- Job: the lower suspension arm of a front wheel on a 172 kg patrol robot. It carries the wheel's weight to the spring.
- Datum: the pivot axis, which runs lengthwise at the middle of the arm's thickness.
- Inner neighbour: a pivot tube, 24 across and 85.6 long, centred on the datum.
- Outer neighbour: a round bearing cup, 40 across and 18 high, with its vertical axis 180 from the datum.
- Damper: its two lugs stand on top of the arm, 87 from the datum. Each is 28 wide and 4.8 thick, with 30 between them.
- Load: 1,350 N upward at the cup in a pothole, with the damper pushing back at its lugs.
- Motion: about 9.5 degrees up and down.
- Wet roads, salt and stones.
- 200 a year.

The arm is a beam held at the pivot and the damper and loaded at its tip. Bending peaks at the lugs: 1,350 N x 93 mm = 126 N m.

One flat plate does it, laser-cut from 7.94 mm S355. At the lugs it is 83 wide, so its section modulus is 83 x 7.94² / 6 = 872 mm³ and the stress is 144 MPa. That is well under half of the steel's 355 MPa yield. At 200 a year a flat blank needs no forming tool.

The plate is 80 wide at the pivot tube, which leaves room for the weld within the tube's 85.6. It widens to 84 and then tapers to 52 at the cup, because the bending falls to nothing there.

The outer edge has a half-round seat of 40.1. It locates the 40 mm cup for welding and wraps half of it. The inner edge stops 12 from the axis, against the side of the pivot tube. The plate is tumbled before welding, so the paint has no sharp edges to cover.

The part in CadQuery (millimetres):

```python
"""Lower wishbone. Its underside lies on z = 0, so the pivot axis is the line x = 0, z = T8 / 2."""

import cadquery as cq

T8 = 7.94
PIVOT_X = 60
KINGPIN_X = 240
WISHBONE, PIVOT_TUBE_D = KINGPIN_X - PIVOT_X, 24
BALL_CUP_D = 40

half = [(PIVOT_TUBE_D / 2, -40), (108, -42), (WISHBONE, -BALL_CUP_D / 2 - 6)]

result = (
    cq.Workplane("XY")
    .polyline([*half, *((x, -y) for x, y in reversed(half))])
    .close()
    .extrude(T8)
    .edges("|Z and (<Y or >Y)")
    .fillet(20)
    .edges("|Z and <X")
    .fillet(1)
    .edges("|Z and >X")
    .fillet(2)
    .cut(cq.Workplane("XY").moveTo(WISHBONE, 0).circle((BALL_CUP_D + 0.1) / 2).extrude(T8))
)
```
